In the clamp that ties a towing robot to a bed's end board, a small metal cheek presses on the board's outer face. It needs a facing that protects the board's finish and doesn't slip. The cheek's face is flat, 16 mm wide and 14 mm high; a nose juts out directly above it. Cheek and facing travel up and down together, also with the board clamped, between two fixed rubber pads, 17 mm apart, whose faces stand 1 mm proud of the cheek. The board must never rub on those pads, even when the clamp is tightened hard, to 830 N. Disinfectant reaches this place daily. One per machine makes 100 a year.

EPDM rubber of 70 Shore A grips the board, spares its finish and stands up to common disinfectants. A flat patch cut from sheet and glued on is all that's needed.

Thickness settles the clearance. At 2 mm, the facing stands 1 mm in front of the fixed pads. Clamped at 830 N over about 188 mm², it sees 4.4 MPa, and I estimate that it gives about 0.3 mm. Some 0.7 mm of clearance then remains. A 1 mm sheet would start level with the pads, and the board would rub.

The patch is 14 mm wide and glued on in the middle of the cheek, which leaves 1.5 mm to the pad on each side. It is 13.5 mm high, 0.5 mm short of the nose, so that it can be laid flat. The corners have a 1 mm radius.

The gaps at the sides are for the rubber's bulge once the board is clamped. Rubber keeps its volume: 0.3 mm squeezed out of 188 mm² is 56 mm³, and along an edge 53 mm round and then 1.7 mm high it bulges by 0.6 mm on average and 0.9 mm at most. That leaves 0.6 mm on each side for play and for gluing it off centre. At the top the bulge meets the nose, which travels with it. A patch of 60 Shore A as wide as the cheek would give about 0.4 mm and bulge by 0.9 mm on average and 1.4 mm at most, into gaps of 0.5 mm, and rub on the pads. Narrowed to 14 mm but still of 60 Shore A, it would give about 0.45 mm, bulge by 1.5 mm at most and just reach them.

The part in FreeCAD (millimetres):

```python
"""Cheek lining, lying flat: x across the cheek, y up it, z toward the board. The glued face is on z = 0, the nose's underside at y = -9."""

import FreeCAD as App
import Part
from FreeCAD import Vector

LINING_T = 2  # EPDM of 70 Shore A; a softer one bulges as far as the fixed pads
CHEEK_LOW = -23
NOSE_HALF = 8
BULGE_ROOM = 1  # left bare at each side of the cheek, since the clamped rubber bulges by up to 0.9
NOSE_Z = (-9, 17)

width = 2 * (NOSE_HALF - BULGE_ROOM)
height = NOSE_Z[0] - 0.5 - CHEEK_LOW

lining = Part.makeBox(width, height, LINING_T, Vector(BULGE_ROOM - NOSE_HALF, CHEEK_LOW, 0))
upright = [e for e in lining.Edges if e.BoundBox.ZLength > LINING_T / 2]

result = lining.makeFillet(1, upright)
Part.show(result)
```
